- Carries the front end of one of three beams on which a sheet folder's back gauge runs. All three beams must lie parallel to the machine's bed.
- Distances are behind the bend line. The beam's foot, 150 wide and 10 thick, rests from 260 to 330, at a level 264 below the bed. The beam itself ends at 250.
- Two M10 x 25 screws come down through the foot at 295, 62 each side of the middle.
- The seat is held by the lower beam's sloping rear plate. At seat level that plate's outer face is at 173; it leans 26° from upright, further back as it rises.
- A 12 mm gusset props the seat under its middle.
- The middle beam also carries the gauge's drive: up to 6 kN fore and aft, 94 above the seat.
- 180 needed a year, for a workshop with dust and scale.

Level matters more here than strength. A weldment moves as it cools and again in the furnace, so the seat goes in with stock on top. It is milled in one setting with the bed's own plate, and the three beams then need no packing.

I saw it from S235 flat bar, 150 x 20, with the front end mitred at 26° to lie on the sloping plate. It is welded there and to the gusset.

Only the rear 80 mm is milled, 5 deep. That gives the 70 mm foot 10 mm to spare at the front, and leaves the bar its full 20 next to the weld. The 15 mm under the foot gives each M10 screw one and a half diameters of thread. Drilled right through, the holes are easy to tap, and at 62 from the middle they pass well clear of the gusset.

Even unpropped, the bar would see only 6000 × 101.5 / (150 × 15² / 6) = 108 MPa from the drive.

The model, in build123d:

```python
"""Gauge seat.

y = 0 is the bend line, and the rear is toward -y. z = 0 is the milled face under the beam's foot, 264 below the bed.
The constants named _Z give heights from the floor, where that face is at 851.
"""

import math
from build123d import *

def tan(degrees):
    return math.tan(math.radians(degrees))


def mid(span):
    return (span[0] + span[1]) / 2


def wide(span):
    return span[1] - span[0]


FRONT_Y = (-32, -7)
FRONT_Z = (480, 1052)
DECK_Z = (FRONT_Z[1], 1075)
BRACE_ANGLE = 26
BRACE_TOP_Y = -271
BRACE_FOOT = DECK_Z[0] - (FRONT_Y[0] - BRACE_TOP_Y) / tan(BRACE_ANGLE)
SEAT, SEAT_Z, SEAT_REAR, SEAT_STEP = (150, 15), 851, -330, 5
SEAT_SCREWS, SEAT_SCREW_Y = (-62, 62), -295
BEAM_Y = (-1812, -250)
Z = Vector(0, 0, 1)
LOW = (Align.CENTER, Align.CENTER, Align.MIN)


def facing(point, way, across=None):
    """The place at a point whose z runs along way and whose x runs along across."""
    return Location(Plane(origin=point, z_dir=way, x_dir=across))


def block(xs, ys, zs, mode=Mode.ADD):
    """A box between three spans, in the part that is being built."""
    with Locations((mid(xs), mid(ys), mid(zs))):
        Box(abs(wide(xs)), abs(wide(ys)), abs(wide(zs)), mode=mode)


def boss(points, way, d, length, mode=Mode.ADD):
    """Cylinders that start at the points and run along way."""
    with Locations(*[facing(p, way) for p in points]):
        Cylinder(d / 2, length, align=LOW, mode=mode)


def drill(points, way, d, depth):
    boss(points, way, d, depth, Mode.SUBTRACT)


def outline(*corners):
    with BuildSketch() as shape:
        Polygon(*corners, align=None)
    return shape.sketch


def brace_y(z):
    """The outer face of the lower beam's slanted plate at a height."""
    return FRONT_Y[0] - (z - BRACE_FOOT) * tan(BRACE_ANGLE)


with BuildPart() as seat:
    extrude(Plane.YZ * outline((SEAT_REAR, SEAT_STEP), (SEAT_REAR, -SEAT[1]), *[(brace_y(SEAT_Z + z), z) for z in (-SEAT[1], SEAT_STEP)]), SEAT[0] / 2, both=True)
    block((-SEAT[0] / 2, SEAT[0] / 2), (SEAT_REAR, BEAM_Y[1]), (0, SEAT_STEP), Mode.SUBTRACT)
    drill([(u, SEAT_SCREW_Y, 0) for u in SEAT_SCREWS], -Z, 10, SEAT[1])

result = seat.part
```
